The round steel drum under a vibratory finishing bowl needs its lower end closed. The drum stands on a concrete floor, is rolled from 9.5 mm plate and must end up with a bore of 552.4 mm; its seam is still open when this part goes in. Measured from the drum's lower edge, the sill of its access door is at 38 mm, and the part must stay below it so that the inside can be wiped out. Springs above shake the drum sideways with 1.5 kN in service, and with about 6 kN for moments as the machine runs down. Soapy water and spent grease drop inside, and the water must not collect. The shop needs 40 a year.

Besides closing the drum, this part can give it its shape. A rolled shell with an open seam is never quite round, so I make the floor a full disc and let the drum be drawn tight round it before the seam is welded. Laser cutting holds the edge well enough for that. The disc is 552.2 mm across, 0.1 mm a side under the finished bore, and is welded in.

It is mild steel S235 plate, 12.7 mm thick, which leaves 25 mm below the door's sill. As a flat plate it holds the drum round against the sideways shaking in every direction.

Four 8 mm holes on a 240 mm radius let the water out over the rough concrete, one in each quarter, so that a floor slightly out of level still drains. They lie 32 mm in from the edge, clear of the weld. The disc is painted after welding.

The part in build123d (millimetres):

```python
"""Base floor."""

from build123d import *

PLATE_3_8 = 9.53
PLATE_1_2 = 12.7
FIT_UP = 0.1  # gap a side between cut edges that are welded, and inside the rolled shells, which are drawn tight round their plates before their seams are welded
BASE_R = 285.75
BASE_T = PLATE_3_8
BASE_IN = BASE_R - BASE_T
BASE_FLOOR_T, WEEP_D, WEEP_R, WEEPS = PLATE_1_2, 8, 240, 4
UP = (Align.CENTER, Align.CENTER, Align.MIN)

with BuildPart() as floor:
    Cylinder(BASE_IN - FIT_UP, BASE_FLOOR_T, align=UP)
    with PolarLocations(WEEP_R, WEEPS):
        Hole(WEEP_D / 2)

result = floor.part
```
